The fork is the swinging half of a prosthetic finger's hinge, and the sliding fingertip rides on it. From the hinge axis, x to the fingertip, y to the palm:

- Toothed tongue, 5.8 mm thick, rim radius 5.9. Its end face stops the swing at x = 6; its heel stops it at x = 5.2, beyond y = 4.3.
- Axis screw: journals 3.97 mm (thumb side) and 2.47 mm, head 6 mm.
- Locking pin, 5.47 mm, along x at y = 1, from x = 4.7 to 14.2, sliding 1.5 mm back. Behind it a spring, 5 mm across, 8 mm long.
- Tip body: pocket 9.4 × 10 mm, corners 2.2, centred at y = 0.2, from x = 7.2 to 23.2. It slides 1.6 mm and must not twist.
- A 1.5 mm dowel at (11.4, -2.9), fixed here. It stops the tip's slide in two travel slots through the tip body's sides, x = 9.05 to 12.55, y = -3.85 to -1.95. A 2 mm cross pin at (11.8, 0.5) moves with the tip.
- A rubber cover over the tip body from x = 10.5 on; the travel slots stay open short of it.

Outside section 11.4 × 12 mm. The pin's nose brings 1.1 kN toward the palm, the hinge 970 N. Rinsed under a tap. Keep it light. 300 a year.

The locking pin runs in a reamed 5.5 mm bore in this piece, so the 1.1 kN goes straight from tooth to fork. I expect 500 to 700 MPa at the bore's mouth, to be tested. Titanium grade 5 yields at 830 and is light. It is milled, then anodised against galling.

A 5.9 mm slot leaves cheeks of 3.05 mm. Half the hinge load on the small journal is 485 / (2.47 × 2.65) = 74 MPa. On the palm side the slot's floor stands up 0.8 mm from cheek to cheek, which backs the bore's mouth and meets the tongue's heel.

The stem is 9.34 × 9.94 mm, 0.06 mm smaller than the pocket, with flat sides so that the tip cannot twist. A waist leaves its sides and back bearing only near the two ends. The cross pin passes through a 2.6 mm slot without touching.

A 3 mm cross hole and two gutters drain the spring's pocket. A 2.5 mm hole in the end lets a rod push the pin out. The rod passes through the spring, which is 3.8 mm inside; the spring is then shaken out.

The part in build123d (millimetres):

```python
"""Fork."""

from build123d import *

DEPTH = 11.4
WIDTH = 12
EDGE_R = 2
SEAM_X = 7.2
SEAM_BREAK = 0.15
LEAD_IN = 0.3
SLOT = 5.9
FLOOR_X = 6  # floor of the slot; the stop past straight bears on it
BRACE_X, BRACE_Y = 5.2, 4.2  # the floor's palm edge stands up from cheek to cheek: it backs the mouth of the pin's guide and meets the heel
PIVOT_D = 4
FAR_PIVOT_D = 2.5
HEAD_SEAT_D = 6.3
HEAD_SEAT_DEPTH = 0.5
STEM_END_X = 23
STEM_ROOT_R = 0.3
SLIDE_PLAY = 0.06
WAIST, WAIST_WIDTH = (11, 21.2), 7
BACK_WAIST, BACK_WAIST_Y = (13, WAIST[1]), -2.5
GUTTER_X, GUTTER_Y, GUTTER_WIDTH = 8.6, -4, 4  # along both back corners of the stem, from the room at its end to the open travel slots
RINSE_X, RINSE_D = 18.5, 3  # across the spring's pocket
CUTTER_R = 2.1  # inside corners left by a 4 mm end mill
PIN_Y = 1
PIN_BORE_D = 5.5
PIN_LEAD_IN = 0.15
PIN_END_X = 14.2
REAMED_END_X = 16.2
REAM_STOCK = 0.2  # the drill goes under size
SPRING_POCKET_D = PIN_BORE_D - REAM_STOCK
DRAIN_D = 2.5  # from the spring's pocket; a rod through it and the spring pushes the pin out
SPRING_FITTED = 8
SPRING_SEAT_X = PIN_END_X + SPRING_FITTED
STROKE = 1.6
SEAM_RESERVE = 0.2  # slots and pocket run on, so that the seam shuts first
DOWEL_D = 1.5  # travel dowel, ISO 8750 1.5 x 12; it is 1.7 across until its drilled hole closes it
DOWEL_X, DOWEL_Y = 11.4, -2.9  # under the cover, at the far end of the travel slot
CROSS_X, CROSS_Y = 11.8, 0.5  # under the cover, and off the locking pin's axis, so that this goes in one way round only
STEM_SLOT, STEM_SLOT_WIDTH = (CROSS_X - SEAM_RESERVE, CROSS_X + STROKE + SEAM_RESERVE), 2.6  # the cross pin passes free
SLEEVE_WALL = 1
STEM_Y = 0.2  # stem and pocket lie toward the palm: the pin loads the stem's palm side, and the stem the sleeve's back
POCKET_R = 2.2
MOUTH_CHAMFER = 0.4


def along_x(profile, y=0.0):
    """A round body about an axis parallel to x, from its (x, radius) corners."""
    with BuildPart() as body:
        with BuildSketch(Plane((0, y, 0))):
            Polygon((profile[0][0], 0), *profile, *([(profile[-1][0], 0)] if profile[-1][1] else []), align=None)
        revolve(axis=Axis((0, y, 0), (1, 0, 0)))
    return body.part


def slot_along_x(ends, y, width):
    """An oblong hole seen along z, from the centres of its two ends."""
    with BuildSketch() as slot:
        with Locations((sum(ends) / 2, y)):
            SlotCenterToCenter(ends[1] - ends[0], width)
    return slot.sketch


def pocket_section(play=0.0):
    """The section of the tip body's pocket; with play, that of the fork's stem."""
    with BuildSketch() as section:
        with Locations((STEM_Y, 0)):
            RectangleRounded(DEPTH - 2 * SLEEVE_WALL - play, WIDTH - 2 * SLEEVE_WALL - play, POCKET_R + play)
    return section.sketch


def back_waist():
    """The hollow in the back of the fork's stem, seen along z."""
    with BuildSketch() as hollow:
        with Locations((sum(BACK_WAIST) / 2, BACK_WAIST_Y)):
            RectangleRounded(BACK_WAIST[1] - BACK_WAIST[0], DEPTH, CUTTER_R, align=(Align.CENTER, Align.MAX))
    return hollow.sketch


with BuildPart() as fork:
    with BuildSketch():
        Circle(DEPTH / 2)
        Rectangle(SEAM_X, DEPTH, align=(Align.MIN, Align.CENTER))
    extrude(amount=WIDTH / 2, both=True)
    fillet(fork.faces().filter_by(Plane.XY).edges().filter_by(lambda e: e.center().X < SEAM_X - 0.01), EDGE_R)
    chamfer(fork.faces().sort_by(Axis.X)[-1].edges(), SEAM_BREAK)
    # Stem
    with BuildSketch(Plane.YZ.offset(SEAM_X)):
        add(pocket_section(SLIDE_PLAY))
    extrude(amount=STEM_END_X - SEAM_X)
    shoulder = fork.faces().filter_by(Plane.YZ).sort_by(Axis.X)[0]
    fillet(shoulder.inner_wires()[0].edges(), STEM_ROOT_R)
    chamfer(fork.faces().sort_by(Axis.X)[-1].edges(), MOUTH_CHAMFER)
    with Locations((BRACE_X, 0, 0)):
        Box(2 * DEPTH, 2 * DEPTH, SLOT, align=(Align.MAX, Align.CENTER, Align.CENTER), mode=Mode.SUBTRACT)
    with BuildSketch(Plane.YZ.offset(BRACE_X)):
        with Locations((BRACE_Y, 0)):
            RectangleRounded(2 * DEPTH, SLOT, CUTTER_R, align=(Align.MAX, Align.CENTER))
    extrude(amount=FLOOR_X - BRACE_X, mode=Mode.SUBTRACT)
    with Locations((0, 0, WIDTH / 2)):
        CounterBoreHole(PIVOT_D / 2, HEAD_SEAT_D / 2, HEAD_SEAT_DEPTH, WIDTH / 2)
        Hole(FAR_PIVOT_D / 2)
    with Locations((0, 0, WIDTH / 2 - HEAD_SEAT_DEPTH)):
        CounterSinkHole(PIVOT_D / 2, PIVOT_D / 2 + LEAD_IN, 1, 90)
    with Locations((DOWEL_X, DOWEL_Y, 0)):
        Hole(DOWEL_D / 2)
    extrude(slot_along_x(STEM_SLOT, CROSS_Y, STEM_SLOT_WIDTH), WIDTH, both=True, mode=Mode.SUBTRACT)
    # Waist, gutters and rinsing hole: water that gets into the lock runs out at the travel slots
    for side in (-1, 1):
        with BuildSketch(Plane.XY.offset(side * WAIST_WIDTH / 2)):
            with Locations((sum(WAIST) / 2, 0)):
                Rectangle(WAIST[1] - WAIST[0], DEPTH)
            add(slot_along_x((GUTTER_X + GUTTER_WIDTH / 2, STEM_END_X), GUTTER_Y, GUTTER_WIDTH))
        extrude(amount=side * WIDTH, mode=Mode.SUBTRACT)
    extrude(back_waist(), WIDTH, both=True, mode=Mode.SUBTRACT)
    with Locations((RINSE_X, PIN_Y, 0)):
        Hole(RINSE_D / 2)
    # Guide for the locking pin and pocket for its spring
    bore, pocket = PIN_BORE_D / 2, SPRING_POCKET_D / 2
    add(along_x([(FLOOR_X, bore + PIN_LEAD_IN), (FLOOR_X + PIN_LEAD_IN, bore), (REAMED_END_X, bore), (REAMED_END_X, pocket), (SPRING_SEAT_X, pocket),
                 (SPRING_SEAT_X, DRAIN_D / 2), (STEM_END_X, DRAIN_D / 2)], PIN_Y), mode=Mode.SUBTRACT)

result = fork.part
```
